On top of our drone sits a satellite receiver with a compass, and it needs a lid. The receiver lies on the floor of a round well, 46 mm across and 8 mm deep, in a neck of 51 mm outside diameter. The receiver is 30 mm square and 8.5 mm high, so its antenna stands 0.5 mm above the neck's rim. At the front of the neck a level ledge, 40 mm wide, lies 0.2 mm below the rim and runs 5 mm forward.

Screws come up through the well's floor, which is 1.6 mm thick, at 19.5 mm to either side of the centre; they are 2.2 mm tapping screws of blackened steel, 6.5 mm long. The lid must let satellite signals through, must not disturb the compass, and should shed dust and the odd drop. Nothing presses on it but a hand. Make it for 100 aircraft a year.

Signals and compass rule out metal, so the lid is PA12, powder printed, with no tooling to pay for at this number. The blackened steel screws would break the same rule: they would stand only 19.5 mm from the receiver's centre and could pull the compass off. The lid is therefore fitted with A4 stainless ones of the same size in their place. These are all but non-magnetic, and PA12 is soft enough for them to cut their own thread.

A flat disc would touch the antenna. The roof is therefore hollowed to 3.5 mm above the rim at the centre, which leaves 3 mm of air, and is still 2.2 to 2.6 mm thick. Its top is domed by 1.5 mm to shed water. At 58 mm across, the lid overhangs the neck by 3.5 mm all round, so drips fall clear of the joint at the sides and back. At the front they land on the ledge, only 0.2 mm under the lid, and can creep in to the rim. The lid as drawn doesn't keep them out there, so a thin bead of neutral-cure silicone must go on the front half of the rim before the screws are tightened.

A 2 mm deep skirt of 45.2 mm centres it in the well with 0.4 mm of play a side. Two 5.5 mm posts reach down to the well's floor, where the screws pull them tight from below and no head shows on top. Their 1.7 mm pilot holes are 7 mm deep, more than the 4.9 mm of screw that enters. The posts pass the receiver with 1.75 mm to spare.

The part in build123d (millimetres):

```python
"""Antenna cap."""

from build123d import *

TAPPING_PILOT = 1.7  # for 2.2 mm tapping screws, A4 stainless for the compass's sake
PRINT_PLAY = 0.4  # a side, where a sintered piece slips over another
CAP_D = 58
CAP_H = 4.5
CAP_DOME = 1.5
NECK_H = 16.5
WELL_D = 46
WELL_Z = 8.5
CAP_SCREW_X = 19.5
FOOT = (Align.CENTER, Align.CENTER, Align.MIN)
CUT = Mode.SUBTRACT
Z = Vector(0, 0, 1)


def rod(d, start, along, length, mode=Mode.ADD):
    with Locations(Plane(origin=start, z_dir=along)):
        Cylinder(d / 2, length, align=FOOT, mode=mode)


def bore(d, start, along, depth, lead=0.0, point=0.0):
    """A hole, with a lead-in chamfer and the point of a drill of diameter point."""
    rod(d, start, along, depth, CUT)
    if lead:
        with Locations(Plane(origin=start, z_dir=along)):
            Cone(d / 2 + lead, d / 2, lead, align=FOOT, mode=CUT)
    if point:
        with Locations(Plane(origin=Vector(start) + Vector(along) * depth, z_dir=along)):
            Cone(point / 2, 0, 0.3 * point, align=FOOT, mode=CUT)


with BuildPart() as cap:
    with BuildSketch(Plane.XZ):
        with BuildLine():
            Polyline((0, CAP_H + CAP_DOME), (0, CAP_H - 1), (WELL_D / 2 - 2, CAP_H - 1.5), (WELL_D / 2 - 2, -2), (WELL_D / 2 - PRINT_PLAY - 0.5, -2), (WELL_D / 2 - PRINT_PLAY, -1.5),
                     (WELL_D / 2 - PRINT_PLAY, 0), (CAP_D / 2 - 0.5, 0), (CAP_D / 2, 0.5), (CAP_D / 2, CAP_H - 0.5), (CAP_D / 2 - 0.5, CAP_H))
            TangentArc((0, CAP_H + CAP_DOME), (CAP_D / 2 - 0.5, CAP_H), tangent=(1, 0))
        make_face()
    revolve(axis=Axis.Z)
    for side in (-1, 1):
        rod(5.5, (side * CAP_SCREW_X, 0, WELL_Z - NECK_H), Z, NECK_H - WELL_Z + CAP_H - 0.8)
        bore(TAPPING_PILOT, (side * CAP_SCREW_X, 0, WELL_Z - NECK_H), Z, 7)

result = cap.part
```
